A robot vacuum charges through two contacts on its underside. Design one of them; 200,000 are needed a year.

- It takes 1 A at 19 V from a station contact that presses up from below. That contact may land 8 mm off centre along the pad's length and 6 mm across it.
- It sits on a flat plastic floor 2 mm thick. Two slots go through the floor, each 1.4 mm wide and 6.6 mm long, centred 10.5 mm to either side of the pad's centre, with their length across the pad.
- Above the floor there is a free pocket of 25 x 16 mm, where one lead must be joined to the contact.
- It must stay put under thousands of dockings, on floors that are mopped. It is put in from below; a tool can also reach it from above.

The contact needs a broad face outside, a path for the current through the floor and a hold inside. One strip of brass C260, 0.4 mm thick, does all three. At 200,000 a year it is stamped in a progressive die, then plated with nickel against damp.

The face is 19.6 x 14 mm, so a station contact that lands 8 mm and 6 mm off centre still touches it. At each end a leg 6 mm wide turns up through its slot. The legs' outer faces are 22 mm apart, inside the slots' outer edges at 22.4 mm.

Once the pad is in place, the leg ends are folded inward over the 2 mm floor as tabs with 3 mm of straight length. They clamp the pad without screws or glue, and either tab gives the lead a flat place to be soldered. That tab lies on plastic that softens far below soldering heat, so it is held down until the joint is cold; otherwise the clamp goes slack. A leg's section is 6 x 0.4 = 2.4 mm², ample for 1 A.

The part in CadQuery (millimetres):

```python
"""Charging pad."""

import cadquery as cq

PAD_SIZE = (22, 14)
PAD_T = 0.4
PAD_LEG_W = 6
PAD_WALL, PAD_TAB = 2, 3


def pad_section():
    """The charging pad seen from its long side: a face, two legs, and tabs that are bent over inside."""
    length, t, top = PAD_SIZE[0], PAD_T, PAD_WALL
    tip = length / 2 - 2 * t - PAD_TAB
    outer = (
        cq.Workplane("XY", origin=(0, 0, -t))
        .box(length, PAD_LEG_W, top + 2 * t, centered=(True, True, False))
        .edges("|Y")
        .fillet(2 * t)
    )
    inner = (
        cq.Workplane("XY")
        .box(length - 2 * t, PAD_LEG_W, top, centered=(True, True, False))
        .edges("|Y")
        .fillet(t)
    )
    gap = cq.Workplane("XY", origin=(0, 0, top / 2)).box(
        2 * tip, PAD_LEG_W, top / 2 + t, centered=(True, True, False)
    )
    return outer.cut(inner).cut(gap)


plate = (
    cq.Workplane("XY")
    .rect(PAD_SIZE[0] - 4 * PAD_T - 0.8, PAD_SIZE[1])
    .extrude(-PAD_T)
    .edges("|Z")
    .fillet(0.8)
)

contact = pad_section().union(plate)

result = contact
```
